Design the lid through which a child changes a toy quadcopter's battery, with one finger and no tools; it must stay open by itself and never come loose. In mm from the floor midway between the motors (y aft, z up), the roof opening is 13.4 wide at y -28.4 and 15.4 at y 22. Hinge cradles of 2.0 bore span x ±6.6 to ±8.8 at y -24.4, z 39.2; they are open above, and the roof, which goes on after the lid, closes them. A wall behind the hinge has its front face at y -23.8 and its top at z 37.2; a tab 3.6 wide at its middle reaches forward to y -24.05 and up to z 39.8. The deck, z 29.3 to 30.5, has slots at x ±2.8 to ±5.6, y 21.6 to 25.6. The 16 g pack ends at y 20.4, its top at z 38.3, and can run aft at 2.4 m/s; its lead leaves within x ±1.6. A foam pad, 8 x 12, needs backing at y -6, z 41. Yearly need: 100,000.

Hinge, catches and handle can all be one piece, so this is an ABS moulding with a 1.1 mm skin. Pins of 1.8 mm turn in the 2.0 mm cradles. They drop in from above, and the roof then keeps them there. Ribs beside them meet the wall at 105 degrees, past upright, so the lid's weight holds it open.

Two tongues go down through the deck slots and catch 0.7 mm under the edge. They are 1.3 mm thick and about 10 mm long, so letting go strains them by 3 x 1.3 x 0.7/(2 x 10²) = 1.4%, which ABS stands repeatedly. The barbs slope both ways, so a pull alone opens them; the force is to be tested. The tongues' front edges stand 0.5 mm behind the pack to stop it, and the lead passes between them. At 2.4 m/s the pack brings 0.5 x 0.016 x 2.4² = 0.046 J; whether tongues, barbs and pins stand that is to be tested too.

A tilted ring, 13.7 mm across with an 8 mm hole, stands at the free end for a fingertip. Two inner ribs stiffen the lid and carry the pad on their flats. One slide frees the barbs.

The part in FreeCAD (millimetres):

```python
"""Battery hatch."""

import math
import FreeCAD as App
import Part
from FreeCAD import Vector

DRAFT = 0.6
WALL = 1.2
SKIN = 1.1  # the hatch's wall
FRAME_TOP = 38.8
TOP_KNEE = 18.4
DECK_Z, DECK_TOP = 29.3, 30.5
CELL_L = 42.5
CELL_PLAY = 0.5
BAY_FRONT = -22.6
BAY_TOP = DECK_TOP + 8.5
CELL_Y = BAY_FRONT + CELL_PLAY + CELL_L / 2
CELL_PAD_L = 12
CELL_PAD_Y = -6
CELL_PAD_Z = 41
CROWN_ROWS = [  # the roof's arch, which the hatch continues: y; height of the crown; x and z of the opening's edge; the other columns don't shape the hatch
    (-46, 34.5, 5.8, 34, 8.3, 33.8, 33.2, 32), (-41, 36.9, 6.1, 36.2, 8.4, 36.2, 35.9, 35.2), (-36, 38.9, 6.4, 38.4, 8.5, 39, 39.2, 38.7),
    (-29, 41.2, 6.6, 40.6, 8.6, 42.5, 42.5, 41.6), (-21, 43.5, 6.8, 42.4, 8.7, 44.7, 44.3, 42.7), (-11, 44.9, 6.9, 43.1, 8.9, 45.6, 44.8, 42.7),
    (0, 45, 7, 42.6, 9.1, 45.4, 44.3, 42), (10, 43.8, 7.1, 41.5, 9.5, 44.6, 43.4, 41.3), (21, 42, 7.5, 41, 10.3, 43.4, 42.3, 40.8),
    (32, 41, 8, 40.6, 11.2, 42, 41.4, 40.4)]
SLOT_ROWS = [(6.7, -28.4), (6.7, -22), (7.1, -11), (7.2, 12), (7.7, 22)]  # half width, y
SLOT_PEAK = -29.3
HINGE_Y = -24.4
HINGE_Z = 39.2
KNUCKLE_D = 2.6
PIN_D = 1.8
PIN_L = 1.9
HATCH_OPEN = 105
CHEEK_T = 1.3
STOP_ARM = 3.2
INNER_RIB_X = 2.6
HATCH_GAP, HATCH_FRONT_GAP = 0.3, 0.6
GABLE_END, PANEL_Y, PANEL_Z, RIB_T, RIB_TOP = 9, 13.5, 40.3, 1, 41.5
RING_Y, RING_Z, RING_D, RING_HOLE_D, RING_T, RING_TILT = 31.1, 41.8, 13.7, 8, 1.1, 12.5
ARROW = [(0, 19.8), (2.8, 23.6), (-2.8, 23.6)]
DIMPLE_Y, DIMPLE_D, DIMPLE_DEPTH = 14.5, 1.4, 0.15
NOTCH_X = (2.8, 5.6)
TONGUE_T, TONGUE_W, TONGUE_STEP, TONGUE_TIP = 1.3, 3.7, 1, 0.4
BARB, BARB_ANGLE, LEAD_IN, LEAD_ANGLE = 0.7, 55, 2.5, 34  # the barbs reach BARB under the deck; their faces' angles to the pull
TONGUE_X, TONGUE_Y = NOTCH_X[1] - 0.2, CELL_Y + CELL_L / 2 + CELL_PLAY
HATCH_X, CHEEK_X = SLOT_ROWS[3][0] - HATCH_GAP, SLOT_ROWS[0][0] - HATCH_GAP
BELLY_Z = 16


def lean(height, draft=DRAFT):
    """How far a drafted wall leans over that height."""
    return abs(height) * math.tan(math.radians(draft))


def whole(half):
    """An outline's half at +x, completed by its mirror image."""
    return [*half, *[(-x, y) for x, y in reversed(half) if x]]


def polygon(points):
    """A closed wire through the points."""
    corners = [Vector(*p) for p in points]
    return Part.makePolygon([*corners, corners[0]])


def along_z(outline, z0, z1):
    """An outline in x and y, drawn along z."""
    return Part.Face(polygon([(x, y, z0) for x, y in outline])).extrude(Vector(0, 0, z1 - z0))


def along_y(outline, y0, y1):
    """An outline in x and z, drawn along y."""
    return Part.Face(polygon([(x, y0, z) for x, z in outline])).extrude(Vector(0, y1 - y0, 0))


def along_x(outline, x0, x1):
    """An outline in y and z, drawn along x."""
    return Part.Face(polygon([(x0, y, z) for y, z in outline])).extrude(Vector(x1 - x0, 0, 0))


def block(x0, x1, y0, y1, z0, z1):
    return Part.makeBox(x1 - x0, y1 - y0, z1 - z0, Vector(x0, y0, z0))


def peg(at, d, z0, z1):
    """A round boss, or the pin for a hole."""
    return Part.makeCylinder(d / 2, z1 - z0, Vector(*at, z0))


def pair(*shapes):
    """The shapes at +x and their mirror images."""
    return [*shapes, *(shape.mirror(Vector(0, 0, 0), Vector(1, 0, 0)) for shape in shapes)]


def slot_plan(gap, front_gap, end):
    rows = [(0, SLOT_PEAK + front_gap), (SLOT_ROWS[0][0] - gap, SLOT_ROWS[0][1] + front_gap), *[(x - gap, y) for x, y in SLOT_ROWS[1:] if y < end]]
    return whole([*rows, (rows[-1][0], end)])


def gable(drop, reach=HATCH_X + 0.8):
    """All that lies under the hatch's arched top, lowered by drop."""
    def section(y, crown, edge_x, edge_z):
        eaves = crown + (edge_z - crown) * reach / edge_x
        return polygon([(x, y, z) for x, z in whole([(0, crown - drop), (reach, eaves - drop), (reach, BELLY_Z)])])
    return Part.makeLoft([section(*row[:4]) for row in CROWN_ROWS[2:9]], True, False, False, 8)


def under_slope(drop):
    """All that lies under the slope from the arch down to the flat panel, lowered by drop."""
    fall = (CROWN_ROWS[7][1] - PANEL_Z) / (PANEL_Y - GABLE_END)
    return along_x([(SLOT_PEAK - 9, BELLY_Z - 1), (SLOT_PEAK - 9, PANEL_Z + 7 * fall), (PANEL_Y - 7 - drop * 0.4, PANEL_Z + 7 * fall - drop),
                    (PANEL_Y - drop * 0.4, PANEL_Z - drop), (RING_Y, PANEL_Z - drop), (RING_Y, BELLY_Z - 1)], -TOP_KNEE, TOP_KNEE)


def barb_face():
    """The face of a barb that takes hold under the deck, from the tongue out to the crest, in x and z."""
    crest, high = NOTCH_X[1] + BARB, DECK_Z + 0.05
    return [(TONGUE_X, high), (crest, high - (crest - TONGUE_X) / math.tan(math.radians(BARB_ANGLE)))]


def tongue():
    """A springy catch with a pointed tip. Its front edge stops the battery, and its step stands on the deck."""
    (outer, high), (crest, hook) = barb_face()
    root, under, tip = PANEL_Z - 0.5, PANEL_Z - SKIN, hook - 0.15 - LEAD_IN
    point = crest - LEAD_IN * math.tan(math.radians(LEAD_ANGLE))
    profile = [(outer - TONGUE_T - 0.4, root), (outer - TONGUE_T - 0.4, under), (outer - TONGUE_T, under - 0.4), (outer - TONGUE_T + 0.12, tip),
               (max(point, outer - TONGUE_T + 0.12 + TONGUE_TIP), tip), (crest, hook - 0.15), (crest, hook), (outer, high), (outer, root)]
    front, rear = TONGUE_Y + 0.12, TONGUE_Y + TONGUE_W
    side = [(TONGUE_Y, PANEL_Z), (front, DECK_TOP), (TONGUE_Y + TONGUE_STEP, DECK_TOP), (front + TONGUE_STEP, tip - 0.1), (rear - 0.5, tip - 0.1), (rear, PANEL_Z)]
    return along_y(profile, TONGUE_Y, rear).common(along_x(side, 0, TOP_KNEE))


def hatch_plan():
    return along_z(slot_plan(HATCH_GAP, HATCH_FRONT_GAP, PANEL_Y + 1), DECK_TOP, FRAME_TOP + 9)


def cheek():
    """A rib along the hatch's edge with its knuckle and pin. When the hatch is fully open, the rib's nose lies on the wall behind the hinge."""
    face = BAY_FRONT - WALL + lean(HINGE_Z - STOP_ARM - DECK_TOP) - HINGE_Y
    swing = App.Rotation(Vector(1, 0, 0), -HATCH_OPEN)
    nose, heel = (Vector(0, HINGE_Y, HINGE_Z) + swing.multVec(Vector(0, face, -arm)) for arm in (STOP_ARM, 0))
    rib = along_x([(nose.y, HINGE_Z + 6), (nose.y, nose.z), (heel.y, heel.z), (BAY_FRONT, PANEL_Z - SKIN),
                   (PANEL_Y, PANEL_Z - SKIN), (PANEL_Y, HINGE_Z + 6)], CHEEK_X - CHEEK_T, CHEEK_X)
    r = PIN_D / 2
    knuckle = Part.makeCylinder(KNUCKLE_D / 2, CHEEK_T, Vector(CHEEK_X, HINGE_Y, HINGE_Z), Vector(-1, 0, 0))
    pin = Part.makeCylinder(r, PIN_L - 0.3, Vector(CHEEK_X, HINGE_Y, HINGE_Z), Vector(1, 0, 0))
    pin_tip = Part.makeCone(r, r - 0.3, 0.3, Vector(CHEEK_X + PIN_L - 0.3, HINGE_Y, HINGE_Z), Vector(1, 0, 0))
    return rib.common(gable(SKIN / 2)).common(under_slope(SKIN / 2)).fuse(knuckle).fuse(pin.fuse(pin_tip))


def inner_rib():
    """It stiffens the hatch at the hinge, and its flat part carries the battery's pad."""
    start, end = CELL_PAD_Y - CELL_PAD_L / 2, CELL_PAD_Y + CELL_PAD_L / 2
    side = [(HINGE_Y - 3, HINGE_Z + 6), (HINGE_Y - 3, HINGE_Z + 0.8), (HINGE_Y, BAY_TOP + 0.4), (HINGE_Y + 6, BAY_TOP + 0.4), (start, CELL_PAD_Z), (end, CELL_PAD_Z),
            (end + 5, CELL_PAD_Z + 2.5), (end + 5, HINGE_Z + 6)]
    top = HINGE_Z + 6
    half = 0.5 - lean(top - BAY_TOP, 0.5)
    plate = along_y([(INNER_RIB_X - 0.5, top), (INNER_RIB_X + 0.5, top), (INNER_RIB_X + half, BAY_TOP), (INNER_RIB_X - half, BAY_TOP)], SLOT_PEAK, PANEL_Y)
    return along_x(side, 0, CHEEK_X).common(plate).common(gable(SKIN / 2))


def pull_ring():
    """A tilted slice of a round boss."""
    rise = lean(RING_D, RING_TILT)
    front, rear = RING_Y - RING_D, RING_Y + RING_D
    layer = along_x([(front, RING_Z - rise - RING_T), (rear, RING_Z + rise - RING_T), (rear, RING_Z + rise), (front, RING_Z - rise)], -RING_D, RING_D)
    return peg((0, RING_Y), RING_D, PANEL_Z - SKIN - 2, RING_Z + 4).common(layer)


def make_hatch():
    side, under = HATCH_X, PANEL_Z - SKIN
    hatch = hatch_plan().common(gable(0).common(under_slope(0)))
    hatch = hatch.cut(gable(SKIN).common(under_slope(SKIN)))
    # the flat panel between two ribs, and the pull ring
    panel = block(-side, side, PANEL_Y - 0.3, RING_Y, under, PANEL_Z).cut(peg((0, RING_Y), RING_D - 1.6, under - 1, RING_Z))
    ribs = pair(along_x([(GABLE_END + 1, RIB_TOP - 0.9), (PANEL_Y - 0.3, under), (RING_Y, under), (RING_Y, RING_Z), (GABLE_END + 1, RIB_TOP)], side - RIB_T, side))
    hatch = hatch.fuse(panel).multiFuse(ribs).removeSplitter()
    hatch = hatch.cut(along_x([(ARROW[1][1] + 1, under - 0.01), (RING_Y + 1, under - 0.01), (RING_Y + 1, RING_Z - RING_T + 0.3)], -RING_D, RING_D))
    hatch = hatch.fuse(pull_ring()).removeSplitter()
    dimple = Part.makeCone(DIMPLE_D / 2, DIMPLE_D / 2 - lean(DIMPLE_DEPTH, 30), DIMPLE_DEPTH, Vector(0, DIMPLE_Y, PANEL_Z), Vector(0, 0, -1))
    for tool in (peg((0, RING_Y), RING_HOLE_D, under - 1, RING_Z + 4), along_z(ARROW, under - 1, RING_Z), dimple):
        hatch = hatch.cut(tool)
    return hatch.multiFuse(pair(cheek(), inner_rib(), tongue())).removeSplitter()


result = make_hatch()
Part.show(result)
```
